Four glass or quartz cells stand in this holder, which slides to bring each into a light beam in turn. Every cell must sit in the same place each time.

Datum: the first cell's centre, on top of the carriage that the holder is fixed to. The beam runs along x; the cells follow along y.

- Cells: 12.5 x 12.5 x 45 mm, at y=0, 20, 40 and 60, standing on the carriage. At least 10 mm must stay free above the holder for gloved fingers.
- Beam: 15 mm up. Keep the cell's 10 mm wide window clear.
- Carriage: top x=±25, y=-12 to 76, with M3 threads at (-11,10) and (11,70).
- Springs: one 6 mm wide steel leaf a cell, fixed on top by an M2 screw 10.6 mm behind the cell's centre. It hangs down behind the cell and needs 1.5 mm of depth there.

Spilt samples and 70 % ethanol get on it, and it comes off for washing. Stray reflections spoil readings. Yearly need: 1,200.

One block fixes the spacing of all four cells, so the holder is milled from aluminium bar. Black anodising absorbs stray light and takes ethanol.

The pockets are 12.7 mm square, 0.2 mm over the cell. A recess 7 mm wide and 1.5 mm deep at the back of each gives the leaf its room, and the leaf presses the cell against the front wall. That wall, not the clearance, sets its place across the beam. Along the beam the cell keeps 0.2 mm of play, which leaves the light's path through the sample the same length.

The pockets run right through, and the carriage is their floor. Their square corners can then be finished from end to end, and nothing collects in them when the holder is washed. A 0.6 mm bevel at the top guides the cell in.

At 30 mm high, the holder leaves 15 mm of cell to grip. Holes of 10 mm cross every pocket 15 mm up, as wide as the cell's window. Between a leaf's recess and the next pocket 5.8 mm of metal remains, enough for the M2 thread. The two fixing screws sit in 10 mm deep counterbores on opposite sides, one toward each end.

CAD program (build123d, mm):

```python
"""Cell holder."""

from math import radians, tan
from build123d import *

BENCH_Z = 52
BEAM = 55
CELL_Z = BENCH_Z + BEAM - 15  # cuvette holder: beam 15 above the floor
POCKET, PITCH, CELLS, HOLDER_H, LEAF_ROOM, LEAD_IN = 12.7, 20, 4, 30, 1.5, 0.6  # cuvette holder for 12.5 x 12.5 x 45 cells
HEAD_SINK = 10
LEAF_SCREW_Y = 10.6
COARSE = {2: 0.4, 3: 0.5, 4: 0.7, 5: 0.8, 6: 1}
X = Vector(1, 0, 0)
Z = Vector(0, 0, 1)
CUT = Mode.SUBTRACT
UP, DOWN = (Align.CENTER, Align.CENTER, Align.MIN), (Align.CENTER, Align.CENTER, Align.MAX)
FLIP = Rot(180, 0, 0)


def facing(way, x=0, y=0, z=0):
    """A place whose z points the given level way, and whose y points up."""
    return Plane((x, y, z), Z.cross(way), way).location


def spots(points, z=0, on=(Location(),), flip=False):
    """Places at points, at height z, in each of the frames."""
    return [frame * Pos(*tuple(p)[:2], z) * (FLIP if flip else Pos()) for frame in on for p in points]


def block(x, y, z, mode=Mode.ADD):
    with Locations((min(x), min(y), min(z))):
        Box(*(abs(b - a) for a, b in (x, y, z)), align=Align.MIN, mode=mode)


def disc(d, z0, z1, points=((0, 0),), mode=Mode.ADD):
    with Locations(*spots(points, z0)):
        Cylinder(d / 2, z1 - z0, align=UP, mode=mode)


def drill(d, depth, *places):
    with Locations(*places):
        Cylinder(d / 2, depth, align=DOWN, mode=CUT)


def tap(d, depth, *places):
    """A blind metric thread over its deeper core hole."""
    drill(d, depth, *places)
    drill(d - COARSE[d], depth + 3 * COARSE[d], *places)


def drafted(x, y, z0, z1, draft, r=0):
    """A block that has the given sizes at z0, and narrows toward z1."""
    with BuildPart() as part:
        for z, less in ((z0, 0), (z1, abs(z1 - z0) * tan(radians(draft)))):
            with BuildSketch(Plane((sum(x) / 2, sum(y) / 2, z))) as plan:
                Rectangle(x[1] - x[0] - 2 * less, y[1] - y[0] - 2 * less)
                if r:
                    fillet(plan.vertices(), r - less)
        loft(ruled=True)
    return part.part


def about(middle, width):
    return middle - width / 2, middle + width / 2


def holder_screws(cells):
    return [(-11, PITCH / 2), (11, (cells - 0.5) * PITCH)]


def pocket_outline():
    half, room = POCKET / 2, POCKET / 2 + LEAF_ROOM
    return [(-half, -half), (half, -half), (half, half), (3.5, half), (3.5, room), (-3.5, room), (-3.5, half), (-half, half)]


cells = CELLS

centres = [(0, i * PITCH) for i in range(cells)]
with BuildPart() as part:
    block((-15, 15), (-9, cells * PITCH - 5.5), (0, HOLDER_H))
    fillet(part.edges().filter_by(Axis.Z), 2)
    with BuildSketch(), Locations(centres):
        Polygon(*pocket_outline(), align=None)
    extrude(amount=HOLDER_H, mode=CUT)
    for _, y in centres:
        add(drafted(about(0, POCKET), about(y, POCKET), HOLDER_H - LEAD_IN, HOLDER_H, -45), mode=CUT)
        drill(10, 30, facing(X, 15, y, BENCH_Z + BEAM - CELL_Z))
        tap(2, 5, Pos(0, y + LEAF_SCREW_Y, HOLDER_H))
    disc(3.4, 0, HOLDER_H, holder_screws(cells), CUT)
    drill(6, HEAD_SINK, *spots(holder_screws(cells), HOLDER_H))

result = part.part
```
